A hand-set screw that meters the exhaust of an air cylinder and so sets its speed. Distances run outward from the edge of a 3 mm seat hole in its brass body.

- Body: bore 9 across to 1.9 mm, chamber 11.6 across from there to 8.0 mm, then an M10 x 1 thread to 12.7, where the body ends. A 5 mm vent crosses the chamber at 5.0 mm.
- Fully shut at one end, at least 3.5 mm² open at the other, over about four turns so that it can be set finely.
- It must not come out when someone unscrews it under pressure.
- Set with a screwdriver, then held by an M10 x 1 lock nut, 4 mm long.
- Filtered air to 0.7 MPa.
- 6,000 a year.

At 1 mm pitch, 3.7 turns are 3.7 mm of travel. A cone of 7 degrees half angle that fills the 3 mm hole when shut is 2.1 mm across at the seat's edge after 3.7 mm, which opens 3.6 mm².

To keep the screw in, I put a 1.98 mm hole across its 5.5 mm neck for a pressed 2 mm pin, 11 long: it turns in the 11.6 mm chamber but can't pass the thread. The hole lies 3.3 mm behind the shutting diameter. After 1.7 mm of opening it faces the vent, where the pin can go in; after 3.7 mm, the pin meets the chamber's end at 8.0. About 3.8 full threads still hold there.

With the hole only 3 mm behind, the screw would open 3.9 mm² in four turns, but when shut its pin would clear the chamber's shoulder at 1.9 by only 0.1 mm. A seat hole 0.025 mm over size lets the cone sink that far, and the pin could then stop the screw before it shuts. At 3.3 mm the pin clears the shoulder by 0.4 mm, which allows for a seat hole nearly 0.1 mm over size.

The M10 x 1 thread is 13 long. When shut, the screw stands 5 mm out of the body, enough for the lock nut, with 1 mm of the 1.5 mm deep slot beyond it. Brass C360 is turned and threaded from rod, then slotted, and the cross hole is drilled and reamed in a jig.

The model, in CadQuery:

```python
"""Throttle needle, drawn about half open, at 2 of its 3.7 mm of travel. z runs outward; the edge of the seat hole lies at z = 18.8."""

import math
import cadquery as cq

THROTTLE_THREAD = 10
THROTTLE_BORE = 3
THROTTLE_SEAT = 18.8
THROTTLE_CONE, THROTTLE_TRAVEL = 7, 2  # half angle, and travel from shut to where it is drawn: about 1 mm2 a turn, up to 3.6 mm2
STOP_PIN_D = 2
STOP_PIN_HOLE = STOP_PIN_D - 0.02  # reamed under size: a press fit on the m6 pin
STOP_PIN_AT = 3.3  # behind the shutting diameter: the pin clears the chamber's shoulder by 0.4 when shut
SCREW_END, SCREW_FROM, SCREW_NOSE, SCREW_SLOT = 38.5, 25.5, 5.5, (1.5, 1.5)


def lean(height, angle):
    return height * math.tan(math.radians(angle))


def solid_section(points):
    return cq.Workplane("XZ").polyline([(0, points[0][1]), *points, (0, points[-1][1])]).close()


SHUTS_AT = THROTTLE_SEAT + THROTTLE_TRAVEL
THROTTLE_POINT = [(THROTTLE_BORE / 2 + lean(z, THROTTLE_CONE), SHUTS_AT + z) for z in (-2 * THROTTLE_TRAVEL - 0.5, 0.8)]
THROTTLE_SCREW = [*THROTTLE_POINT, (SCREW_NOSE / 2, THROTTLE_POINT[1][1]), (SCREW_NOSE / 2, SCREW_FROM), (THROTTLE_THREAD / 2 - 0.7, SCREW_FROM),
                  (THROTTLE_THREAD / 2, SCREW_FROM + 0.5), (THROTTLE_THREAD / 2, SCREW_END - 0.7), (THROTTLE_THREAD / 2 - 0.7, SCREW_END)]

stop_pin_hole = (
    cq.Workplane("XZ", origin=(0, 0, SHUTS_AT + STOP_PIN_AT))
    .circle(STOP_PIN_HOLE / 2)
    .extrude(THROTTLE_THREAD, both=True)
)
slot = (
    cq.Workplane("XY", origin=(0, 0, SCREW_END))
    .rect(2 * THROTTLE_THREAD, SCREW_SLOT[0])
    .extrude(-SCREW_SLOT[1])
)

needle = (
    solid_section(THROTTLE_SCREW)
    .revolve(360, (0, 0, 0), (0, 1, 0))
    .cut(stop_pin_hole)
    .cut(slot)
)

result = needle
```
